A track wheel runs on two sealed ball bearings, 20 × 47 × 14 mm each, side by side and centred between two steel cheeks whose inner faces are 87.2 mm apart. This part carries the bearings, does not rotate, and is held by an M10 bolt through each cheek. The wheel comes with its bearings already fitted, and a loose sleeve is available to fill one side. In the worst case the wheel pushes with 2,700 N at mid-span. Mud and water reach everything between the cheeks. We use 4,800 a year.

Treated as a beam on two supports, the part sees 2,700 × 87.2 / 4 = 59 N m at its middle. A solid 20 mm section takes that at 75 MPa, low for C45.

So that the middle stays solid, I tap each end M10, 25 mm deep, instead of drilling right through. The bolts clamp the cheeks against the end faces, which makes the length 87.2 mm.

A 26 mm collar, 29.6 mm long, locates the first bearing. It touches only the inner ring. The other side stays at 20 mm so that the wheel slides on from that end, and the loose sleeve fills the rest. The journal is turned 0.03 mm under size for an easy fit after zinc plating. All of it is lathe work from sawn bar.

The part in CadQuery (millimetres):

```python
"""Axle."""

import cadquery as cq

GA10 = 3.42
BEAM_W = 94
AXLE_L, AXLE_D, COLLAR_D, AXLE_THREAD = BEAM_W - 2 * GA10, 20, 26, 25
WHEEL_BEARING = (20, 47, 14)
AXLE_FIT = -0.03

end, collar, r = AXLE_L / 2, -WHEEL_BEARING[2], (AXLE_D + AXLE_FIT) / 2

axle = (
    cq.Workplane("XZ")
    .polyline([
        (0, -end),
        (COLLAR_D / 2 - 0.5, -end),
        (COLLAR_D / 2, 0.5 - end),
        (COLLAR_D / 2, collar),
        (r, collar),
        (r, end - 1),
        (r - 1, end),
        (0, end),
    ])
    .close()
    .revolve(360, (0, 0), (0, 1))
    .faces(">Z").workplane(origin=(0, 0, 0))
    .cboreHole(2 * 4.25, 2 * 5, AXLE_THREAD, depth=AXLE_THREAD + 5)
    .faces("<Z").workplane(origin=(0, 0, 0))
    .cboreHole(2 * 4.25, 2 * 5, AXLE_THREAD, depth=AXLE_THREAD + 5)
)

result = axle
```
